We need a top layer for the load deck of a small warehouse carrier. It keeps a carton from sliding and never has to come off.

- The deck is a flat plate, 218 × 440 mm with 6 mm corner radii.
- From the deck's centre, four flush M6 countersunk screws sit at ±80 mm across and ±110 mm along. Their heads are up to 13.4 mm wide. They are the way into the machine, so a key must reach them and they must come out with the layer in place.
- The load is one cardboard carton, 400 × 400 mm and up to 20 kg. With the full load the carrier brakes at 0.28 g, or 0.34 g with strong brakes; with a nearly empty carton the same brakes give about 0.44 g, or 0.53 g.
- Dirt, oil traces and wet cleaning are normal. It may add 4 mm to the deck's height at most.

200 a year.

Holding the carton by friction alone takes a coefficient of at least 0.34 with the full 20 kg, and about 0.53 at the hardest stop, which comes with a nearly empty carton. Clean, dry rubber on card should give more than that, but dust may take it below; I'd test it with a dusty, nearly empty carton, which must stay put with the deck tilted to 28°. I choose NBR because it stands the oil traces.

The load is light: 200 N over 218 × 400 mm is about 2 kPa. Thickness is therefore not a matter of strength, and 2 mm of sheet is enough while adding little height. The outline follows the deck, corners included, so the whole top grips.

Four 15 mm holes clear the 13.4 mm screw heads by 0.8 mm all round. A screw can be drawn out without lifting the bonded sheet. Everything is a flat contour, so it is cut straight from sheet with no tool to pay for.

CAD program (CadQuery, mm):

```python
"""Deck mat."""

import cadquery as cq

deck_w = 218
deck_l = 440
deck_r = 6
mat_t = 2
member_y = 110
post_x = 80

result = (
    cq.Workplane("XY")
    .rect(deck_w, deck_l)
    .extrude(mat_t)
    .edges("|Z")
    .fillet(deck_r)
    .faces(">Z")
    .workplane()
    .rarray(2 * post_x, 2 * member_y, 2, 2)
    .hole(15)
)
```
